A drive wheel needs a cap that clamps it to its hub and keeps both on the axle. Take the outer face of the wheel's web as datum; it offers a flat seat 54 mm across. The web is 6 thick, and behind it the hub's flange has four M4 threads, 8 deep, on a 38 circle. The hub's 24 mm pilot comes through the web and ends 5.7 out from the datum. The 12 mm axle ends 6.0 out, with an M5 thread 12 deep in its end. In a tight turn the tyre is pushed sideways with 86 N, either way. The wheel runs outdoors in rain and grit, and 100 caps are needed a year.

One cap does both jobs: four M4 screws pull its flange against the web, and an M5 screw in the middle pulls it against the axle's end. I turn it from 6061-T6 bar and anodise it; the flange holes are drilled in a jig.

The recess is 24.2 across and 6 deep. It clears the pilot's end by 0.3, so the cap seats on the axle and not on the hub. The end wall is 3 thick, which leaves 9 mm of an M5 x 12 screw in the axle.

The flange is 46 across and 3 thick, and the boss 29. Between them a 7.6 mm M4 button head on the 38 circle has 0.7 to the boss and 0.2 to the rim. M4 x 16 screws then reach 7 mm into the hub. An inward push passes through the M4 screws and the cap into the axle's end; an outward one is held by the M5 screw.

The model, in build123d:

```python
"""Hub cap. Clamps the wheel to the hub, and is drawn against the axle's end by the middle screw."""

import math
from build123d import *

ROOF_Z = 323
CAP_D, CAP_BOSS, CAP_END = 46, 29, 215
AXLE_END = 212
HUB_X = 192
HUB_FLANGE = 8
HUB_PILOT = 24
HUB_PCD = 38
WEB_T = 6
CAP_T = 3
WEB_X = HUB_X + HUB_FLANGE
CAP_X = WEB_X + WEB_T
CLEAR = {3: 3.4, 4: 4.5, 5: 5.5, 8: 9}
ON = (Align.CENTER, Align.CENTER, Align.MIN)


def sin(degrees):
    return math.sin(math.radians(degrees))


def cos(degrees):
    return math.cos(math.radians(degrees))


def figure(points, inset=0, radii=()):
    """A polygon, set in from its points, with its corners rounded."""
    with BuildSketch() as shape:
        area = sum(a[0] * b[1] - b[0] * a[1] for a, b in zip(points, [*points[1:], points[0]]))
        Polygon(*(points if area > 0 else points[::-1]), align=None)
        if inset:
            offset(amount=-inset, kind=Kind.INTERSECTION)
        for point, radius in zip(points, radii):
            if radius > 0:
                fillet(shape.vertices().sort_by_distance((*point, 0))[0], radius)
    return shape.sketch


def lathe(points):
    """A round body from its half section, in radius and z."""
    with BuildPart() as body:
        revolve(Plane.XZ * figure(points), Axis.Z)
    return body.part


def drills(*sets):
    """Upright rods that cut holes right through: each set is its places and a diameter."""
    return [Solid.make_cylinder(d / 2, ROOF_Z + 10, Plane((x, y, -1))) for places, d in sets for x, y in places]


HUB_SCREW_AT = [(HUB_PCD / 2 * cos(turn), HUB_PCD / 2 * sin(turn)) for turn in range(45, 360, 90)]
CAP_LONG, CAP_SEAT, CAP_RECESS = CAP_END - CAP_X, AXLE_END - CAP_X, HUB_PILOT + 0.2
CAP_PROFILE = [(CAP_D / 2, 0), (CAP_D / 2, CAP_T), (CAP_BOSS / 2, CAP_T), (CAP_BOSS / 2, CAP_LONG - 1.5), (CAP_BOSS / 2 - 1.5, CAP_LONG)]

with BuildPart() as cap:
    add(lathe([(0, 0), *CAP_PROFILE, (0, CAP_LONG)]))
    Cylinder(CAP_RECESS / 2, CAP_SEAT, align=ON, mode=Mode.SUBTRACT)
    add(drills(([(0, 0)], CLEAR[5]), (HUB_SCREW_AT, CLEAR[4])), mode=Mode.SUBTRACT)

result = cap.part
```
